Sections of a pipeline tool are towed through bends by short links, each with a ball at both ends. Design the ball end. Its datum is the ball's centre.

- Socket: spherical, 26.08 mm, with a 22.5 mm mouth. The ball must swing 32° each way.
- Roll in the socket must stop at about 9° each way, against a 4 mm dog on the centre plane whose tip reaches to 10 mm from the axis.
- The link's middle piece has an M14 x 1.5 female thread. It seats on a shoulder at 21 mm; at the link's other end a 7 mm lock nut and 1 mm of gap come between, and at least 11 mm of thread must still engage.
- Both ends together may fill no more than 33 mm of thread in the middle piece.
- Pull: 10 kN along the link. A spanner must hold it.
- It runs wet, against bronze and stainless steel. Twenty-four are needed yearly.

A 26 mm ball in a 22.5 mm mouth leaves room for a 12 mm neck at 32°. The neck carries 10,000 / 113 = 88 MPa and the 11.8 mm thread relief 91 MPa. Both ends of the link pivot, so only friction bends the neck. The pull wedges the ball against the mouth's edge, 60° off the axis, with 10,000 / cos 60° = 20,000 N. At a friction of 0.15, as greased, and a mean arm of 10 mm that makes 30 N m as the ball turns: 177 MPa more in the neck and 186 MPa more in the relief. The relief then carries 277 MPa in all. Once the grease is washed out, wet steel on stainless steel can reach a friction of 0.4: that makes 80 N m, and 91 + 496 = 587 MPa in the relief. Soft 420 yields at about 345 MPa, so the bar must be bought hardened and tempered, with a yield of at least 650 MPa; then it holds. The steel is 420, because the ball can be induction-hardened and ground against wear.

It is turned from bar in one piece. From the neck a 25° cone widens to a 20 mm collar that ends at 21 mm as the shoulder. Two flats, 16 mm apart, take the spanner.

The M14 end is 19.5 mm long. Behind nut and gap 11.5 mm still engages, and two ends fill 31 mm of the 33 available. A slot 8 mm wide runs along one side of the ball, its floor 7 mm from the axis. Against a 4 mm dog it allows 9° of roll.

CAD program (CadQuery, mm):

```python
"""Ball stud."""

import math
import cadquery as cq

M14F_D = 14
BALL_D = 26
NECK_D, NECK_ANGLE, COLLAR_D, COLLAR_FLATS, COLLAR_END, BALL_STUD_L = 12, 25, 20, 16, 21, 40.5
ROLL_ANGLE = 135
BALL_SLOT_W = 8
BALL_SLOT_R = 11
BALL_RELIEF_D, BALL_RELIEF_W = 11.8, 2.5

NECK_Z = math.sqrt(BALL_D**2 - NECK_D**2) / 2
COLLAR_Z = NECK_Z + (COLLAR_D - NECK_D) / 2 / math.tan(math.radians(NECK_ANGLE))
BALL_TOP_D = 8
BALL_TOP_Z = -math.sqrt(BALL_D**2 - BALL_TOP_D**2) / 2

# each chamfer's size is measured along the section's sides
stud = (
    cq.Workplane("XZ")
    .moveTo(0, BALL_TOP_Z)
    .lineTo(BALL_TOP_D / 2, BALL_TOP_Z)
    .threePointArc((BALL_D / 2, 0), (NECK_D / 2, NECK_Z))
    .lineTo(COLLAR_D / 2, COLLAR_Z)
    .lineTo(COLLAR_D / 2, COLLAR_END - 0.3)
    .lineTo(COLLAR_D / 2 - 0.3, COLLAR_END)
    .lineTo(M14F_D / 2, COLLAR_END)
    .lineTo(M14F_D / 2, BALL_STUD_L - 1.2)
    .lineTo(M14F_D / 2 - 1.2, BALL_STUD_L)
    .lineTo(0, BALL_STUD_L)
    .close()
    .revolve(360, (0, 0, 0), (0, 1, 0))
)

relief = (
    cq.Workplane("XY", origin=(0, 0, COLLAR_END))
    .circle(M14F_D / 2)
    .circle(BALL_RELIEF_D / 2)
    .extrude(BALL_RELIEF_W)
)

# spanner flats
flats = (
    cq.Workplane("XY", origin=(0, 0, NECK_Z))
    .rarray(1, COLLAR_FLATS + COLLAR_D, 1, 2)
    .rect(2 * COLLAR_D, COLLAR_D)
    .extrude(COLLAR_END - NECK_Z)
)

# the roll screw's slot
slot = (
    cq.Workplane("XY", origin=(0, 0, BALL_TOP_Z))
    .center(BALL_D, 0)
    .slot2D(2 * (BALL_D - BALL_SLOT_R) + BALL_SLOT_W, BALL_SLOT_W)
    .extrude(NECK_Z - BALL_TOP_Z)
    .rotate((0, 0, 0), (0, 0, 1), ROLL_ANGLE)
)

result = stud.cut(relief).cut(flats).cut(slot)
```
